This link joins a robot's column joint to its upper arm. Datum: the column's output face, z up.

- Column output: 97 mm pilot, twelve M5 on 72 mm, 4 mm pin at 15° on that circle.
- Below it: a 210 mm shaft seal, 15 mm high, from z = -32.
- Arm axis: 50 mm forward, z = 151. The arm's barrel is 155 mm wide, 187 mm across, and swings 110° forward and 75° back between buffers.
- Left hub: 100 mm spigot, twelve M6 on 116 mm. Right hub: 126 mm spigot, eight M5 on 138 mm. Both seat 95 mm from the middle.
- Side covers seat at 112 mm.
- Arm stops: two 19 mm lugs on the barrel's left, 101 mm from the arm axis and 48° to either side of the arm's length. They meet buffers 13 mm across and 8 mm high, on M4 studs.
- Column stop: a 24 mm sleeve, 132 mm behind the column's axis, from z = -35 to -23. A lug on this link meets it at 171° each way.
- A 126 mm lid, with four M3 on 116 mm, closes the way to the column's screws from above.
- Lines of 10, 8 and 6 mm rise through a central 34 mm tube and leave through the right hub.

Peak torque: 304 N m at the column, 433 at the arm; static tilting 255 N m. Oil mist, IP54. Width 320 mm at most. 200 a year.

A fork with two cheeks supports the arm on both sides, and its hollow shape hides the lines. At 200 a year such a shape suits a sand casting in A356, with the seats milled afterwards. Walls are about 6.5 mm.

The floor over the column joint is 14 mm thick, and 11 mm where the output seats. Twelve M5 screws there each hold 304 / (12 × 0.036) = 700 N by friction. The cheeks stand 159 mm apart, 2 mm clear of the barrel on each side. Round each hub the cheek is 15.5 mm thick; at 433 N m the left hub's M6 screws carry 620 N each.

The cheeks are open outward, so the hubs and lines are reached from the sides, and the edges that the lines pass have 5 mm radii. Two blocks on the left cheek take the arm's end buffers. The slot's floor falls 20° toward the front, to give the arm room there.

Sharp inner corners would crack as the casting shrinks, and walls without draft would tear the sand. So the corners between the cheeks and the slot's floor and round the stop blocks have 3 mm fillets, and the hub pads, the bosses and the blocks taper by 1.1°. Only where the forward block's buffer face meets the floor is the model's fillet smaller, about 1 mm; the core box needs 3 mm there too. The slot's core box parts midway between the cheeks, and the floor falls 1.1° toward that line; there the lid stands 1.4 mm proud, well clear of the arm. The buffers' rims are only 1.5 mm from the cheek, where the fillet is 0.4 mm high and would tilt them: round each M4 thread a seat 15 mm across is spotted, at least 0.5 mm under the block's cast face, so that it cleans up.

CAD program (CadQuery, mm):

```python
"""Shoulder. The origin lies under the robot's foot: the column's output face, the brief's datum, is at z = 229.
The front is -x and the right is +y. J1 is the column joint, J2 the arm's."""

import math
import cadquery as cq

J2_X, J2_Z = -50, 380
DRAFT = math.tan(math.radians(1.1))  # on the cheeks' rims, the J1 lug, the slot's floor, the stop blocks, the hub pads and the bosses
CAST_FILLET = 3
PX, NX, PY, NY, PZ, NZ = (cq.Vector(*v) for v in ((1, 0, 0), (-1, 0, 0), (0, 1, 0), (0, -1, 0), (0, 0, 1), (0, 0, -1)))
UNIT1_FACE, UNIT1_OUT_D, UNIT1_OUT_PCD, UNIT1_OUT_N = 25, 97, 72, 12  # strain wave unit
DOWEL_PCD, DOWEL_ANGLE, DOWEL_SHANK = 72, 15, 4  # clocks what is bolted to an output
J1_SEAL = (180, 210, 15)
PITCH = {3: 0.5, 4: 0.7, 5: 0.8, 6: 1, 8: 1.25, 10: 1.5, 12: 1.75}
CLEARANCE = {3: 3.4, 4: 4.5, 5: 5.5, 6: 6.6, 8: 9, 10: 11}
LEAD = 0.5  # lead-in on bores and spigots
PLAY = 0.04
SEAM_Z = 194
SEAM_GAP = 2
J1_SEAT = 204
J1_TUBE = (34, 30, 54, 46, 3)
CHEEK_IN, CHEEK_SEAM, CHEEK_OUT, CHEEK_BEVEL, CHEEK_R, CHEEK_STEP = 79.5, 112, 136, 21, 96, 246
SLOT_FLOOR, TURRET_R = 271, 118
CHIN_X, CHIN_SLOPE = -82, 20  # the floor falls toward the chin, so that the arm meets its buffer first
CHEEK = [(J2_X, J2_Z, CHEEK_R), (-167, 279, -58), (-113, 150, 34), (150, 150, 34), (302, 402, -250)]
BULB = [(230, 0, TURRET_R), (242, -1.5, 122), (254, -4.5, 130), (266, -8, 137.5), (280, -11.5, 143.5), (296, -15, 148), (316, -19.5, 154), (340, -25, 162.5), (370, -32, 174)]  # z, centre, radius
J1_LUG_W, J1_LUG_R, J1_LUG_TOP, J1_LUG_BLEND = 18, 134, 213, [(-124, 0), (-120, -1.2), (-117.5, -3.5), (-112, -7)]
TURRET_PLUG = (-72, 243)
SHOULDER_WALL, CHEEK_FLOOR, HUB_SEAT, HUB_TOP, HUB_PAD_R = 6.5, 87, 95, 104, 78
PLATE_TOP, PLATE_T, LID_AT, LID_HOLE, LID_D, LID_PCD, LID_T = 240, 14, (-2, 6.5), 106, 126, 116, 2
TURRET_WAY, TURRET_CLAMP = cq.Location((0, 0, 0), (0, 0, 1), 15), (46.5, 40)  # the harness leaves J1 this way; the clamp's distance and hole pitch
OUT_HUB, IDLE_HUB2 = (100, 132, 116), (126, 150, 138, 114)  # spigot, flange, bolt circle, bore
CHEEK_SCREWS_LOW = [(-66, 296), (56, 287)]
TURRET_EARTH = 165
J2_STOPS, J2_STOP_Y, J2_BUFFER, J2_BLOCK = (111, -77), -71.5, (13, 8, 4, 10), (7, 11, 22)  # degrees from upright; buffer and its stud; each block is set back for its buffer
BLOCK_BLEND = [(3, 0), (1.5, -0.4), (0.4, -1.5), (0, -3), (-1, -3)]  # the 3 mm fillet at the foot of a stop block: height over the wall, inset
BUFFER_SEAT = 15  # spotted through the fillet, which would tilt the buffer
LEDGE = (6, 7)
HARNESS_EDGE = 5
J2_LUG_D, J2_LUG = 19, (-75, 68)
MARK = 0.8
MARK_L = 11


def tangents(circles, inset=0.0):
    """For each circle of an outline: where the line comes in, the middle of its arc, and where the line leaves."""
    rings = [(u, v, r - inset) for u, v, r in circles]
    ways = [math.atan2(b[1] - a[1], b[0] - a[0]) - math.acos((a[2] - b[2]) / math.dist(a[:2], b[:2])) for a, b in zip(rings, rings[1:] + rings[:1])]
    arcs = []
    for (u, v, r), enter, leave in zip(rings, ways[-1:] + ways, ways):
        turn = (leave - enter) % math.tau if r > 0 else -((enter - leave) % math.tau)
        arcs.append([(u + r * math.cos(enter + f * turn), v + r * math.sin(enter + f * turn)) for f in (0, 0.5, 1)])
    return arcs


def outline(circles, inset, plane):
    arcs = tangents(circles, inset)
    wire = cq.Workplane(plane).moveTo(*arcs[0][0])
    for a, b in zip(arcs, arcs[1:] + arcs[:1]):
        wire = wire.threePointArc(a[1], a[2]).lineTo(*b[0])
    return wire.close()


def oblong(u0, u1, v0, v1, r):
    return [(u1 - r, v0 + r, r), (u1 - r, v1 - r, r), (u0 + r, v1 - r, r), (u0 + r, v0 + r, r)]


def level(z):
    return cq.Plane.named("XY", (0, 0, z))


def side(y):
    """The plane at y, with u along x and v along z."""
    return cq.Plane.named("XZ", (0, y, 0))


def across(x):
    """The plane at x, with u along y and v along z."""
    return cq.Plane.named("YZ", (x, 0, 0))


def stack(circles, planes, levels):
    """An outline lofted through (place, inset)."""
    return cq.Workplane(obj=cq.Solid.makeLoft([outline(circles, inset, planes(at)).val() for at, inset in levels], True))


def drafted(circles, half):
    return stack(circles, side, [(y, DRAFT * abs(y)) for y in (-half, 0, half)])


def frame(origin, axis, x_dir=None):
    return cq.Location(cq.Plane(cq.Vector(origin), x_dir or (PY if abs(axis.x) > 0.9 else PX), axis))


def turned(profile, at=cq.Location()):
    """A profile of (diameter, z), revolved."""
    return cq.Workplane("XZ").polyline([(d / 2, z) for d, z in profile]).close().revolve(360, (0, 0, 0), (0, 1, 0)).val().moved(at)


def blended(profile, corner, at=cq.Location(), r=CAST_FILLET):
    """A turned shape of a casting, with one corner of its profile rounded."""
    points = [(d / 2, z) for d, z in profile]
    section = (
        cq.Sketch()
        .polygon(points + points[:1])
        .vertices(cq.selectors.NearestToPointSelector((*points[corner], 0)))
        .fillet(r)
    )
    return cq.Workplane("XZ").placeSketch(section).revolve(360, (0, 0, 0), (0, 1, 0)).val().moved(at)


def rod(d, z0, z1, at=cq.Location(), end_d=None):
    return turned([(0, z0), (d, z0), (end_d or d, z1), (0, z1)], at)


def ring(pcd, count, start=0.0, centre=(0, 0)):
    return [(centre[0] + pcd / 2 * math.cos(a), centre[1] + pcd / 2 * math.sin(a)) for a in (math.radians(start + 360 * k / count) for k in range(count))]


def on(plane, points):
    return [plane.toWorldCoords(p) for p in points]


def mark(start, way, out):
    """A zero line: a vee that runs from a seam."""
    vee = cq.Workplane("YZ", origin=(-1, 0, 0)).polyline([(-2 * MARK, MARK), (0, -MARK), (2 * MARK, MARK)]).close().extrude(MARK_L + 1)
    return vee.val().moved(frame(start, out, way))


TIP = math.tan(math.radians(20))  # point of a 140 degree drill


def drilled(points, out, *steps, lead=0.0, tip=0.0):
    """The solids that holes with these steps (diameter, depth) take away."""
    profile, top = ([(0, 0.1), (steps[0][0] + 2 * lead + 0.2, 0.1)], lead) if lead else ([(0, 0.1)], -0.1)
    for d, deep in steps:
        profile, top = profile + [(d, -top), (d, -deep)], deep
    profile.append((0, -deep - d / 2 * tip))
    return cq.Compound.makeCompound([turned(profile, frame(p, out)) for p in points])


def tapped(points, out, m, deep):
    return drilled(points, out, (m, deep), (m - PITCH[m], deep + 3.6 * PITCH[m]), tip=TIP)


def bored(point, out, *steps):
    return drilled([point], out, *steps, lead=LEAD)


SEAL_TOP = SEAM_Z + SEAM_GAP + 1 + J1_SEAL[2]
J1_FACE = J1_SEAT + UNIT1_FACE
TURRET_Z = SEAM_Z + SEAM_GAP
J2_CENTRE = (J2_X, J2_Z)


def j2_stop_at(s, angle):
    """The face of a stop block, looking toward the lug that meets it; s is 1 for the forward stop."""
    lug = math.degrees(math.atan2(-J2_LUG[0], J2_LUG[1]))
    face = frame((-s * (J2_LUG_D / 2 + J2_BUFFER[1]), J2_STOP_Y, math.hypot(*J2_LUG)), cq.Vector(s, 0, 0), PZ)
    return cq.Plane(cq.Location((J2_X, 0, J2_Z), (0, 1, 0), -angle - s * lug) * face)


J2_STOP_AT = [j2_stop_at(s, angle) for s, angle in zip((1, -1), J2_STOPS)]
SHOULDER_HOLES = {
    "seal": bored((0, 0, TURRET_Z), NZ, (J1_SEAL[1], SEAL_TOP - TURRET_Z)),
    "pilot": bored((0, 0, J1_FACE - 3), NZ, (UNIT1_OUT_D + PLAY, 3), (J1_TUBE[0] + 0.2, PLATE_TOP - J1_FACE + 3)),
    "output": drilled(on(level(J1_FACE), ring(UNIT1_OUT_PCD, UNIT1_OUT_N)), NZ, (CLEARANCE[5], PLATE_TOP - J1_FACE)),
    "dowel": drilled(on(level(J1_FACE), ring(DOWEL_PCD, 1, DOWEL_ANGLE)), NZ, (DOWEL_SHANK, PLATE_TOP - J1_FACE)),
    "tube": drilled(on(level(J1_FACE), ring(J1_TUBE[3], 3, 30)), NZ, (3, PLATE_TOP - J1_FACE)),
    "lid seat": drilled(on(level(SLOT_FLOOR), [LID_AT]), PZ, (LID_D + 1, LID_T)),
    "lid": drilled(on(level(SLOT_FLOOR - LID_T), ring(LID_PCD, 4, 45, LID_AT)), PZ, (3, 7)),
    "earth": tapped(on(level(PLATE_TOP), ring(UNIT1_OUT_PCD, 1, TURRET_EARTH)), PZ, 4, 6),
    "clamp": tapped([(TURRET_WAY * cq.Location((s * TURRET_CLAMP[1] / 2, TURRET_CLAMP[0], PLATE_TOP))).toTuple()[0] for s in (1, -1)], PZ, 3, 7),
    **{f"{way} seat": drilled(on(at, [(0, 0, CAST_FILLET)]), at.zDir, (BUFFER_SEAT, CAST_FILLET)) for way, at in zip(("forward", "backward"), J2_STOP_AT)},
    **{f"{way} stop": tapped([at.origin], at.zDir, J2_BUFFER[2], J2_BUFFER[3] + 1) for way, at in zip(("forward", "backward"), J2_STOP_AT)},
    "left bore": bored((J2_X, -HUB_SEAT, J2_Z), NY, (OUT_HUB[0], HUB_SEAT - CHEEK_IN)),
    "left hub": drilled(on(side(-HUB_SEAT), ring(OUT_HUB[2], 12, 0, J2_CENTRE)), NY, (6, HUB_SEAT - CHEEK_IN)),
    "left cover": tapped(on(side(-HUB_TOP), CHEEK_SCREWS_LOW), NY, 4, 8.5),
    "right bore": bored((J2_X, HUB_SEAT, J2_Z), PY, (IDLE_HUB2[0], HUB_SEAT - CHEEK_IN)),
    "right hub": drilled(on(side(HUB_SEAT), ring(IDLE_HUB2[2], 8, 22.5, J2_CENTRE)), PY, (5, HUB_SEAT - CHEEK_IN)),
    "right cover": tapped(on(side(HUB_TOP), CHEEK_SCREWS_LOW), PY, 4, 8.5),
    "plug seat": drilled(on(side(110), [TURRET_PLUG]), PY, (12, 20)),
    "plug": drilled(on(side(90), [TURRET_PLUG]), PY, (10, 20)),
}


def shoulder_skin(inset=0.0):
    """Turret and cheeks with their covers, before the slot is cut."""
    rim = DRAFT * CHEEK_SEAM
    levels = [(0, 0), (CHEEK_SEAM + 3 - 0.4 * inset, rim), (CHEEK_OUT - inset, rim + CHEEK_BEVEL - 0.6 * inset)]
    circles = [cq.Workplane(cq.Plane(cq.Vector(x, 0, z), NX, PZ)).circle(r - 1.15 * inset) for z, x, r in BULB]
    bulb = (
        cq.Workplane(obj=cq.Solid.makeLoft([c.val() for c in circles]))
        .union(circles[0].extrude(TURRET_Z - BULB[0][0]))
        .union(circles[-1].extrude(150))
    )
    return (
        stack(CHEEK, side, [(-y, i + inset) for y, i in levels[:0:-1]] + [(y, i + inset) for y, i in levels])
        .faces("<Y or >Y")
        .edges()
        .fillet(12 - inset)
        .intersect(bulb)
    )


def slot_prism(half, edge, drop=0.0):
    """What lies over the floor of the slot, or over a level under it. Its lower edges are rounded, and it deepens toward the middle for draft."""
    floor, reach = SLOT_FLOOR - drop, half - edge - 1
    slope = math.tan(math.radians(CHIN_SLOPE))
    prism = (
        cq.Workplane("XZ")
        .polyline([(CHIN_X, floor), (200, floor), (200, 600), (-200, 600), (-200, floor - (200 + CHIN_X) * slope)])
        .close()
        .extrude(half, both=True)
        .edges()
        .filter(lambda e: abs(e.Center().y) > 1 and e.Center().z < SLOT_FLOOR + 1)
        .fillet(edge)
    )
    vee = cq.Workplane(across(CHIN_X)).polyline([(-reach, floor), (0, floor - DRAFT * reach), (reach, floor), (0, floor + 20)]).close()
    face = cq.Face.makeFromWires(vee.val(), [])
    for way in (cq.Vector(300, 0, 0), cq.Vector(-150, 0, -150 * slope)):
        prism = prism.union(cq.Solid.extrudeLinear(face, way))
    return prism


def shoulder_slot():
    """The gap between the cheeks; the two J2 stop blocks stand in it, on the left cheek, and the forward one runs into the floor."""
    (inner, outer, long), cheek = J2_BLOCK, CHEEK_IN + J2_STOP_Y
    tall, front = cheek + J2_BUFFER[0] / 2, J2_STOP_AT[0].origin.x
    slot = slot_prism(CHEEK_IN, CAST_FILLET)
    for s, at in zip((1, -1), J2_STOP_AT):
        post = stack(oblong(-inner, outer, -long, 0.5, 1), side, [(s * (cheek - h), inset - DRAFT * (tall - h)) for h, inset in [(tall, 0), *BLOCK_BLEND]])  # 0.5 is stock for the buffer's seat
        slot = slot.cut(post.val().moved(cq.Location(at)))
    foot = stack(oblong(front - 2.6, front + 21.3, -90, J2_STOP_Y + 6.4, 1), level, [(SLOT_FLOOR - 0.3 + h, inset) for h, inset in BLOCK_BLEND])  # fillet between the forward block and the floor; only about 1 mm at the buffer's face
    return slot.cut(foot)


def shoulder_lug():
    """The square J1 lug, blended into the turret."""
    half, top = J1_LUG_W / 2 - 2, J1_LUG_TOP - 2
    section = [(half, TURRET_Z - 5, 2), (half, top, 2), (0, top + 0.2, 2), (-half, top, 2), (-half, TURRET_Z - 5, 2)]
    return stack(section, across, [(-J1_LUG_R - 1, 0), *J1_LUG_BLEND]).intersect(drafted(oblong(-J1_LUG_R, -100, TURRET_Z + 0.3, 300, 2), 20))


def shoulder_marks():
    """Zero lines of J1 on the skirt, and of J2 on the right cheek."""
    return [mark((0, -TURRET_R, TURRET_Z), PZ, NY), mark((J2_X - CHEEK_R + DRAFT * (CHEEK_IN + MARK_L / 2), CHEEK_IN, J2_Z), PY, NX)]


def shoulder_room():
    """The cable room under the slot, and a pocket in each cheek."""
    pad = [(0, HUB_SEAT), (2 * HUB_PAD_R, HUB_SEAT), (2 * (HUB_PAD_R + DRAFT * (HUB_SEAT - CHEEK_FLOOR)), CHEEK_FLOOR), (2 * HUB_PAD_R + 8, CHEEK_FLOOR), (2 * HUB_PAD_R + 8, CHEEK_IN), (0, CHEEK_IN)]
    ledge = (CHEEK_SEAM - LEDGE[0], CHEEK_STEP + LEDGE[1])
    half = [(ledge[0], PLATE_TOP), ledge, (150, ledge[1]), (150, 600)]
    pads = [blended(pad, 2, frame((J2_X, 0, J2_Z), way)) for way in (PY, NY)]
    bosses = [rod(12, CHEEK_IN, HUB_TOP, frame((x, 0, z), way), 11) for x, z in CHEEK_SCREWS_LOW for way in (PY, NY)]
    return (
        cq.Workplane("YZ")
        .polyline(half + [(-y, z) for y, z in half[::-1]])
        .close()
        .extrude(200, both=True)
        .edges(cq.selectors.BoxSelector((-1, -ledge[0] - 1, ledge[1] - 1), (1, ledge[0] + 1, ledge[1] + 1)))
        .fillet(HARNESS_EDGE)
        .cut(slot_prism(CHEEK_FLOOR, HARNESS_EDGE, SHOULDER_WALL))
        .intersect(shoulder_skin(SHOULDER_WALL))
        .cut(cq.Compound.makeCompound(pads))
        .cut(cq.Compound.makeCompound(bosses))
        .cut(rod(18, 72, 110, frame((TURRET_PLUG[0], 0, TURRET_PLUG[1]), PY), 19.5))
        .cut(rod(LID_D + 6, SLOT_FLOOR - LID_T - 7, SLOT_FLOOR, cq.Location((*LID_AT, 0)), LID_D + 6.4))
        .union(rod(LID_HOLE, PLATE_TOP + 5, SLOT_FLOOR + 1, cq.Location((*LID_AT, 0))))
    )


def shoulder_skirt():
    """The room over the J1 unit, under the plate that carries the whole arm."""
    return blended([(0, TURRET_Z - 1), (J1_SEAL[1] - 8, TURRET_Z - 1), (J1_SEAL[1] - 8, PLATE_TOP - PLATE_T), (0, PLATE_TOP - PLATE_T)], 2, r=8)


def make_shoulder():
    # seats of the covers
    seats = (
        cq.Workplane("XY", origin=(0, 0, CHEEK_STEP))
        .rarray(1, CHEEK_SEAM + 150, 1, 2)
        .rect(400, 150 - CHEEK_SEAM)
        .extrude(600 - CHEEK_STEP)
    )
    shoulder = shoulder_skin().union(shoulder_lug()).cut(seats).cut(shoulder_slot()).cut(shoulder_skirt())
    for line in shoulder_marks():
        shoulder = shoulder.cut(line)
    shoulder = shoulder.cut(shoulder_room())
    # set by set, as the steps of some holes lie in others
    for holes in SHOULDER_HOLES.values():
        shoulder = shoulder.cut(holes)
    return shoulder


result = make_shoulder()
```
